Last wheel of a small gearbox in a self-rolling cat toy, 200,000 a year. It is fixed to a shaft that stands still, and the driving pinion walks round it. Positions are along the shaft from the toy's centre.

- Pinion: nylon, 10 teeth, module 0.4, 20 degrees, profile shift +0.35, tip diameter 5.0 mm, reaching from 9.5 to 13.2 mm. Centre distance 9.0 mm, but play in the bearings may add 0.15 mm, even when new. The ratio is 3.5.
- Shaft: steel, 3.0 mm over its knurl. A collar, 4.6 mm across and 0.7 mm thick, begins at 12.5 and stops the wheel, which is pushed on from the other side.
- A neighbouring gear can float out to 10.0 mm; the lid's inside face is at 13.4.
- Worst load: 80 mN m as a shock, when part of the toy drops to the floor.
- It runs greased and should need no machining.

The shock decides the face width. At a working radius of 7 mm, 80 mN m is 11.4 N on the teeth. With sharp corners at its root the tooth would be 0.63 mm thick there and a load at its tip would have a lever of 0.84 mm, so the form factor would be 0.63² / (6 × 0.84 × 0.4) = 0.20. With a 2.8 mm face the root would see 11.4 / (2.8 × 0.4 × 0.20) = 51 MPa, about four fifths of acetal's yield, and the corners would raise this by half or more, to over 75 MPa and past yield. The roots are therefore rounded to 0.15 mm. The weakest section then lies a little higher, where the tooth is 0.69 mm thick and the lever is 0.78 mm: the form factor is 0.69² / (6 × 0.78 × 0.4) = 0.25, and the stress 11.4 / (2.8 × 0.4 × 0.25) = 41 MPa. The rounded root raises that by just over a third, to a peak of about 55 MPa, which is below yield. The rounding still clears the pinion's tips. Acetal also runs well against the nylon pinion.

The ratio asks for 35 teeth. A profile shift of −0.35 answers the pinion's and keeps the 9.0 mm centres. The addendum is a full module, which keeps the teeth engaged when the bearings give way.

The wheel spans 10.3 to 13.1 mm. To get that width past the collar, its front is hollowed 0.6 mm deep and 5.2 mm across, so the teeth reach on round the collar. The bore is 2.92 mm, a press fit on the knurl, held to +0/−0.07 mm. A ring sunk 0.5 mm into the back takes the gates, so their stubs touch nothing.

The part in CadQuery (millimetres):

```python
"""Output gear, standing on its back: z = 0 lies 10.3 mm from the toy's centre, and z points away from it."""

import math
import cadquery as cq

LEAD_IN = 0.3
MODULE, PRESSURE_ANGLE, SHIFT, DEDENDUM, BACKLASH = 0.4, 20, 0.35, 1.25, 0.08
WHEEL_ADDENDUM = 1.0  # keeps a tooth in mesh when the journals take up their play
WHEEL_TEETH = 35
ROOT_R = 0.15  # sharp roots would take the acetal past its yield when the toy is dropped
OUTPUT_X = (10.3, 12.5, 13.1)  # back, seat of the shaft's collar, end of the teeth
WELL_R, WELL_DEPTH = (2.4, 5.2), 0.5  # the gates lie in a ring sunk into the back of each wheel, clear of its thrust face
WHEEL_PRESS = 0.08
SHAFT_D = 3.0
COLLAR_D = 4.6


def teeth(count, shift, addendum, height):
    """An involute gear, with a tooth on +x."""
    angle, pitch_r = math.radians(PRESSURE_ANGLE), MODULE * count / 2
    base, tip, root = pitch_r * math.cos(angle), pitch_r + MODULE * (addendum + shift), pitch_r - MODULE * (DEDENDUM - shift)
    thickness = MODULE * (math.pi / 2 + 2 * shift * math.tan(angle)) - BACKLASH / 2
    involute = lambda a: math.tan(a) - a
    half = lambda r: thickness / (2 * pitch_r) + involute(angle) - involute(math.acos(min(base / r, 1)))
    polar = lambda r, a: (r * math.cos(a), r * math.sin(a))
    start = max(base, root + 0.1)
    middle = (start + tip) / 2
    step = 2 * math.pi / count

    outline = cq.Workplane("XY").moveTo(*polar(root, -half(root)))
    for i in range(count):
        at = lambda r, side: polar(r, i * step + side * half(r))
        outline = (
            outline.lineTo(*at(start, -1))
            .threePointArc(at(middle, -1), at(tip, -1))
            .lineTo(*at(tip, 1))
            .threePointArc(at(middle, 1), at(start, 1))
            .lineTo(*at(root, 1))
            .threePointArc(polar(root, (i + 0.5) * step), polar(root, (i + 1) * step - half(root)))
        )
    return (
        outline.close()
        .extrude(height)
        .edges("|Z")
        .filter(lambda e: math.hypot(e.Center().x, e.Center().y) < (root + start) / 2)
        .fillet(ROOT_R)
    )


back, seat, front = OUTPUT_X

slope = WELL_DEPTH / math.tan(math.radians(60))
well = (
    cq.Workplane("XZ")
    .polyline([(WELL_R[0], 0), (WELL_R[1], 0), (WELL_R[1] - slope, WELL_DEPTH), (WELL_R[0] + slope, WELL_DEPTH)])
    .close()
    .revolve(360, (0, 0), (0, 1))
)
bore = cq.Workplane("XY").circle((SHAFT_D - WHEEL_PRESS) / 2).extrude(front - back)
# the teeth reach on round the shaft's collar
collar = cq.Workplane("XY", origin=(0, 0, seat - back)).circle(COLLAR_D / 2 + LEAD_IN).extrude(front - seat)
lead_in = cq.Solid.makeCone(
    SHAFT_D / 2 - LEAD_IN, SHAFT_D / 2 + LEAD_IN, 2 * LEAD_IN, pnt=cq.Vector(0, 0, seat - back - LEAD_IN)
)

result = (
    teeth(WHEEL_TEETH, -SHIFT, WHEEL_ADDENDUM, front - back)
    .cut(bore)
    .cut(well)
    .cut(collar)
    .cut(cq.Workplane(obj=lead_in))
)
```
